A toy truck's launcher turns by hand on this part. The datum is on the swivel axis, at the deck beams' hole height.

- Base, in ABS: a flat ring 24 mm inside and 48 mm outside, top face at 10.4 mm. Its outer rim hangs down to 5.6 mm. Join the two without tools, for good.
- Two foam pads on the base push up and brake the turning; they need a flat face at 10.5 mm, 17 mm ahead of and behind the axis.
- Deck beams reach up to 3.85 mm. The bed's panels, from 20.3 mm ahead of and behind the axis, reach up to 3.9 mm.
- Launcher beams: pinned from both sides at 16 mm height, 8 mm ahead of and behind the axis. Their inner faces are 20.1 mm from the centreline and their undersides at 12.15 mm height; the pins are 4.8 mm and reach 8 mm in.
- The launcher's rail pivots 40 mm behind the axis at 16 mm height, its underside 3.9 mm below the pivot. It should rest here at about 14 degrees.
- Other sets drive the rim as a 60-tooth, module 1 gear.
- Load: 6 N upwards. 50,000 a year.

Sixty module 1 teeth make the part 62 mm across. Its lower edge is at 4.3 mm, just clear of the deck beams and the bed's panels. A round boss, 23.7 mm across, turns in the base's 24 mm hole and centres it. A 20-tooth opening passes through the boss.

Four fingers hook 0.5 mm under the base's rim. Each is about 1.2 mm thick and 5 mm long, but it follows the rim's curve, which puts its inner corners 1 mm from the neutral line. Snapping on strains them by up to 3 x 0.5 x 1 / 5² = 6 %. Acetal only just takes that once; ABS would craze. The hooks are 10 mm wide and share the 6 N.

Windows in the 1.5 mm roof stand above the hooks. Blades of the mould reach through them, so the hooks need no slides.

Two rails on top have three pin holes each, 8 mm apart; the launcher uses the outer ones. Their rounded tops, 3.7 mm above the holes, also stop the launcher's rail: asin((3.7 + 3.9) / 32) is just under 14 degrees.

The part in FreeCAD (millimetres):

```python
"""Turntable top."""

import math
import FreeCAD as App
import Part
from FreeCAD import Vector

PITCH = 8
WIDE = 7.4
HIGH = 7.8
BORE, CBORE, CDEEP = 4.9, 6.1, 0.8  # pin hole and its counterbores
CATCH = 3  # from a rail's middle to the inner face that a pin's lip catches on
DRAFT = 0.6
SLOPE = math.tan(math.radians(DRAFT))
SHUT_OFF = 3  # the draft of faces along which a mould's halves shut on each other
LEAN = math.tan(math.radians(SHUT_OFF))
TURNTABLE_TEETH, INNER_TEETH = 60, 20
HOOK_W, HOOK_Z = 10, 5.5  # the hooks of its four snap fingers
X, Y, Z = Vector(1, 0, 0), Vector(0, 1, 0), Vector(0, 0, 1)
SIDES = (-1, 1)  # left, right


def upright(*outline, y=0):
    """The face inside (x, z) corners, at y."""
    points = [Vector(x, y, z) for x, z in outline]
    return Part.Face(Part.makePolygon(points + points[:1]))


def turned(*outline, arc=360):
    """A solid of revolution about Z from (radius, z) corners."""
    return upright(*outline).revolve(Vector(), Z, arc)


def mouth(start, end):
    """Corners of a pin hole from its narrowest place to the rim of its counterbore."""
    step = end - CDEEP
    return [(BORE / 2, start), (BORE / 2 + (step - start) * SLOPE, step), (CBORE / 2, step), (CBORE / 2 + SLOPE, end + 0.2)]


def side_bore(start=-CATCH - 0.2):
    """A pin hole that one core pin forms from +Z."""
    half = mouth(start, HIGH / 2)
    return turned((0, start), *half, (0, half[-1][1]))


PRESSURE = math.radians(20)


def flank(teeth, module, low, high, backlash=0.15):
    """(radius, half the tooth's angle) along an involute, from low to high modules off the pitch circle."""
    pitch = teeth * module / 2
    involute = lambda a: math.tan(a) - a
    half = lambda r: (math.pi - backlash) / (2 * teeth) + involute(PRESSURE) - involute(math.acos(min(1, pitch * math.cos(PRESSURE) / r)))
    return [(r, half(r)) for r in (pitch + module * (low + (high - low) * k / 5) for k in range(6))]


def spline(points):
    curve = Part.BSplineCurve()
    curve.interpolate(points)
    return curve.toShape()


def toothed(teeth, side, z):
    """The face inside a ring of teeth with that flank, at height z."""
    point = lambda r, a: Vector(r * math.cos(a), r * math.sin(a), z)
    (root, wide), (tip, narrow), step, edges = side[0], side[-1], 2 * math.pi / teeth, []
    for a in (step * k for k in range(teeth)):
        edges += [
            spline([point(r, a - half) for r, half in side]),
            Part.Arc(point(tip, a - narrow), point(tip, a), point(tip, a + narrow)).toShape(),
            spline([point(r, a + half) for r, half in side[::-1]]),
            Part.Arc(point(root, a + wide), point(root, a + step / 2), point(root, a + step - wide)).toShape(),
        ]
    return Part.Face(Part.Wire(edges))


def mount_holes(z):
    bore = side_bore()
    return [bore.rotated(Vector(), X, -90 * s).translated(Vector(x, s * 16, z)) for x in (-8, 0, 8) for s in SIDES]


def rectangle(length, width, y, z):
    """A rectangular wire about (0, y, z)."""
    corners = ((-1, -1), (1, -1), (1, 1), (-1, 1), (-1, -1))
    return Part.makePolygon([Vector(i * length / 2, y + j * width / 2, z) for i, j in corners])


def mounts(foot, z):
    """Two three-hole rails that stand from the plane foot out past their holes at z."""
    way = math.copysign(1, z - foot)
    end = z + way * 4
    inset = 2 * abs(end - foot) * SLOPE
    rails = Part.makeCompound([
        Part.makeLoft([rectangle(23.6, 6.9, y, foot), rectangle(23.6 - inset, 6.9 - inset, y, end)], True, True)
        for y in (-16.45, 16.45)
    ])

    # rounded ends above the holes, drafted sides below them
    r = WIDE / 2
    k = r * math.sqrt(0.5)
    point = lambda x, h: Vector(x, -24, h)
    foot_left, foot_right = point(-11.9, foot), point(11.9, foot)
    left, right = point(-PITCH - r, z), point(PITCH + r, z)
    top_left, top_right = point(-PITCH, z + way * r), point(PITCH, z + way * r)
    outline = Part.Wire([
        Part.LineSegment(foot_left, foot_right).toShape(),
        Part.LineSegment(foot_right, right).toShape(),
        Part.Arc(right, point(PITCH + k, z + way * k), top_right).toShape(),
        Part.LineSegment(top_right, top_left).toShape(),
        Part.Arc(top_left, point(-PITCH - k, z + way * k), left).toShape(),
        Part.LineSegment(left, foot_left).toShape(),
    ])
    return rails.common(Part.Face(outline).extrude(Y * 48)).cut(mount_holes(z))


def finger_lanes():
    """Two crossed bars that give the snap fingers their width; they widen from the hooks to the roots."""
    outline = [(s * (HOOK_W / 2 + (z - HOOK_Z) * LEAN), z) for s, z in ((-1, 4), (1, 4), (1, 12), (-1, 12))]
    lane = upright(*outline, y=-TURNTABLE_TEETH / 2).extrude(Y * TURNTABLE_TEETH)
    return lane.fuse(lane.rotated(Vector(), Z, 90))


top = toothed(TURNTABLE_TEETH, flank(TURNTABLE_TEETH, 1, -1.25, 1), 4.3).extrude(Z * 7.7)
top = top.common(turned((0, 4.3), (31.1, 4.3), (31.1, 9.5), (28.8, 12), (0, 12)))
top = top.cut(turned((0, 4.3), (27.3, 4.3), (27.2, 10.5), (11.85, 10.5), (11.85, 8.9), (0, 8.9)))
top = top.cut(toothed(INNER_TEETH, flank(INNER_TEETH, 1, -0.6, 0.7), 8).extrude(Z * 5))
top = top.cut(turned((27.4, 12), (27.5, 11.5), (28.2, 11.5), (28.3, 12)))  # the seam inside the toothed ring
fingers = turned((24.15, 10.5), (24.15, HOOK_Z), (23.5, HOOK_Z), (23.5, HOOK_Z - 0.3), (24.3, 4.3), (25.3, 4.3), (25.4, 10.5))
top = top.fuse(fingers.common(finger_lanes()))  # they hook under the base's rim
window = turned((22, 10.5), (24.15, 10.5), (24.2, 12), (22, 12), arc=50)
for k in range(4):  # a window above each hook
    top = top.cut(window.rotated(Vector(), Z, 90 * k - 25))
top = top.fuse(mounts(12, 16)).removeSplitter()

result = top
Part.show(result)
```
